We need the long member at each side of a guided vehicle's frame; 80 a year.

Lengthwise positions count from its middle, heights from the floor. It ends flush with the end bumpers' mounting planes, 1,880 mm apart. Mild steel posts, 60 mm square, stand on it at 160 high. Keep 35 mm clear of the floor, and stay within 70 mm inward of the side bumper's back.

That bumper has a steel bar with M8 threads at ±200 and ±620, 90 high. The screws can only be put in from inside the vehicle. A bumper cable in a 10 mm sleeve crosses at +440, 125 high.

As a pallet leaves sideways, the whole 9.8 kN payload can come on one rail. Take it at the middle of a 1,490 mm span between wheels. Indoors, dusty.

A stock box section, 60 × 120 × 4 in S235, does this without any forming: it is sawn to 1,880, drilled in a jig and welded to the posts. It is as wide as the posts and leaves 40 mm to the floor.

Bending decides the height. 9.8 kN at the middle of 1,490 mm gives 3.65 kN m; over a section modulus of about 40,000 mm³ that is 91 MPa, well inside S235.

The bumper screws would crush the box if they clamped both walls. Each therefore has a 9 mm hole in the outer wall and a 15 mm hole in the inner one. The head passes the inner wall and bears on the inside of the outer wall. These holes lie 10 mm below mid-height, where bending stress is low. The cable's 10 mm hole goes through both walls, 25 mm above mid-height.

The model, in CadQuery:

```python
"""Side rail. The origin lies in its middle, 100 above the floor; x points out toward the side bumper, y along the rail, z up."""

import cadquery as cq

LENGTH = 1900
CARRIER_Z = 90
SIDE_BOLTS = (-620, -200, 200, 620)
ACCESS_D = 15
SIDE_LEAD = 440
LEAD_Z = 125
LEAD_HOLE = 10
RAIL_W, RAIL_H, RAIL_T, RAIL_R = 60, 120, 4, 8
FRAME_Y = 10
FRAME_Z = 40
FRAME_L = LENGTH - 2 * FRAME_Y
RAIL_Z = FRAME_Z + RAIL_H / 2
CLEAR = {3: 3.4, 4: 4.5, 5: 5.5, 6: 6.6, 8: 9, 10: 11, 12: 13.5, 14: 15.5, 16: 17.5, 20: 21}


def rounded_bar(w, h, r):
    return cq.Workplane("XY").box(w, FRAME_L, h).edges("|Y").fillet(r)


def box_section(w, h, t, r):
    return rounded_bar(w, h, r).cut(rounded_bar(w - 2 * t, h - 2 * t, r - t))


bolts = [(y, CARRIER_Z - RAIL_Z) for y in SIDE_BOLTS]
bolt_holes = cq.Workplane("YZ").pushPoints(bolts).circle(CLEAR[8] / 2).extrude(RAIL_W, both=True)
# the bolt's head passes the inner wall and bears on the outer one
access_holes = cq.Workplane("YZ").pushPoints(bolts).circle(ACCESS_D / 2).extrude(-RAIL_W)
lead_hole = (
    cq.Workplane("YZ")
    .center(SIDE_LEAD, LEAD_Z - RAIL_Z)
    .circle(LEAD_HOLE / 2)
    .extrude(RAIL_W, both=True)
)

result = (
    box_section(RAIL_W, RAIL_H, RAIL_T, RAIL_R)
    .cut(bolt_holes)
    .cut(access_holes)
    .cut(lead_hole)
)
```
